Our fuse holders, breaker and surge protector share one kind of screw terminal, 15 in each product, so 300,000 a year. Design the moving clamp that presses the wire against the device's tail.

Datum is the tail's front face. Tails are 6 to 7 mm wide and 0.8 to 1.2 mm thick. The wire lies behind the tail: up to 10 mm², or a ferrule 4.6 mm square. Four have a 1.5 mm pin in front instead, one of them with a 3 mm thick ferrule before the pin. An M5 screw, 10 mm long under its head, turns in place with its tip on tail, pin or ferrule and must draw the clamp forward. It must close fully on a bare tail before meeting the screw's head.

The pocket is 10.8 mm wide, 10 mm along the wire and 8.2 mm deep behind the datum, 3.5 at those four. Tightened, the screw pulls with 2 kN. Air reaches 80 °C.

Wire or pin touches the tail, so the clamp needs strength and not conductivity. It is a band of 1.2 mm steel, 9.5 mm long, wrapped into a closed cage on a multi-slide press.

Inside it is 8 mm wide, enough for the 7 mm tail. Open, it leaves 5.1 to 5.5 mm behind the tail, so a 4.6 mm ferrule slips in. The pin with the 3 mm ferrule before it needs 4.5 mm in front of the tail, but fully back in its 3.5 mm pocket the cage leaves only 4.1 mm. There it must be held at least 0.4 mm forward while they go in.

One layer of steel would give the M5 screw only 1.5 turns of thread. The band's ends therefore overlap in front, and both layers are tapped together: 2.45 mm, or three turns. The cage is then case-hardened, so that the thread bears the screw, and zinc plated. Straight after plating it must be baked at about 200 °C for at least four hours, or hydrogen may crack the hard skin under load.

To close on a 0.8 mm tail it moves 5.5 mm forward. An ordinary M5 screw may lack full thread for the last 1.6 mm under its head, which leaves 8.4 mm. The cage is therefore only 6.4 mm deep inside, and its front stops 8.05 mm from the datum. At 7.9 mm deep it would have to reach 9.55 mm, and could jam 1.15 mm short of a bare tail and leave a thin wire loose. But with a 4.6 mm ferrule behind a 1.2 mm tail, its thread starts only 0.6 mm from the screw's tip. The tip too may lack full thread for 1.6 mm, so as little as 1.45 mm, or 1.8 turns, may hold there.

Outside it measures 10.4 mm across, so it slides in the pocket without turning. Its bending under 2 kN is untested. Even with rigid corners, a wire in the middle of the 8 mm wide back puts about 880 MPa into it. Soft sheet yields below 300 MPa, so the hardened skin must carry this too, and a hardened cage must be loaded to 2 kN, both on a thin wire and on the 4.6 mm ferrule, before the design is released.

CAD program (CadQuery, mm):

```python
"""Terminal cage, drawn open. x points forward, with the datum, the tail's front face, at x = 26.5; z runs along the wire."""

import cadquery as cq

SHOULDER = 44
CAGE_PATH = [(27.2, 3.4), (27.2, -4.6), (19.6, -4.6), (19.6, 4.6), (28.45, 4.6), (28.45, -4)]  # 6.4 deep inside: shut on a 0.8 mm tail, its front is 8.05 from the datum, within the screw's 8.4 of full thread
CAGE_T = 1.2
CAGE_R = 0.8
CAGE_L = 9.5
TAIL_FACE = 26.5

half = CAGE_T / 2
inside = CAGE_R
outside = CAGE_R + CAGE_T

inner_x, inner_end = CAGE_PATH[0]
left, bottom = CAGE_PATH[2]
outer_x, top = CAGE_PATH[4]
outer_end = CAGE_PATH[5][1]

cage = (
    cq.Workplane("XY", origin=(0, 0, -CAGE_L / 2))
    # outside of the bends
    .moveTo(inner_x + half, inner_end)
    .lineTo(inner_x + half, bottom - half + outside)
    .tangentArcPoint((-outside, -outside))
    .lineTo(left - half + outside, bottom - half)
    .tangentArcPoint((-outside, outside))
    .lineTo(left - half, top + half - outside)
    .tangentArcPoint((outside, outside))
    .lineTo(outer_x + half - outside, top + half)
    .tangentArcPoint((outside, -outside))
    .lineTo(outer_x + half, outer_end)
    # inside of the bends
    .lineTo(outer_x - half, outer_end)
    .lineTo(outer_x - half, top - half - inside)
    .tangentArcPoint((-inside, inside))
    .lineTo(left + half + inside, top - half)
    .tangentArcPoint((-inside, -inside))
    .lineTo(left + half, bottom + half + inside)
    .tangentArcPoint((inside, -inside))
    .lineTo(inner_x - half - inside, bottom + half)
    .tangentArcPoint((inside, inside))
    .lineTo(inner_x - half, inner_end)
    .close()
    .extrude(CAGE_L)
)

bore = cq.Workplane("YZ", origin=(TAIL_FACE, 0, 0)).circle(5 / 2).extrude(SHOULDER - TAIL_FACE)

result = cage.cut(bore)
```
